A combat robot's frame needs 22 threaded points a year, since one robot is built. Sixteen sit in rectangular steel tubes 25 mm wide, 15 mm high and 1.5 mm thick, with the thread running through the 15 mm height. Six more sit in steel plates 3 and 6 mm thick, with free room behind. They take the 10 mm long M8 studs of rubber armour mounts, or M8 bolts that reach 13 mm in. Another robot standing on the armour can put 981 N on one point. The points are welded in before the frame is painted.

A 1.5 mm tube wall would hold little more than one turn of M8, so the thread needs its own body. I turn it from S355 bright bar, the same steel as the frame, so that it welds like the rest.

It is 15 mm long. In a tube it ends flush with both faces and can be welded at both. The thread runs right through, so either end can face the mount and a 13 mm bolt does not bottom. An outside diameter of 14 mm leaves 3 mm of steel round the thread. The outer edges have 0.5 mm chamfers, which help it into its hole.

CAD program (OpenSCAD, mm):

```openscad
// Frame bush.

$fn = 96;

EDGE = 0.5;  // lead-in chamfers
TUBE_H = 15;
BUSH_OD = 14;
BUSH_ID = 8;

rotate_extrude()
    polygon([
        [BUSH_ID / 2, 0],
        [BUSH_OD / 2 - EDGE, 0],
        [BUSH_OD / 2, EDGE],
        [BUSH_OD / 2, TUBE_H - EDGE],
        [BUSH_OD / 2 - EDGE, TUBE_H],
        [BUSH_ID / 2, TUBE_H]
    ]);
```
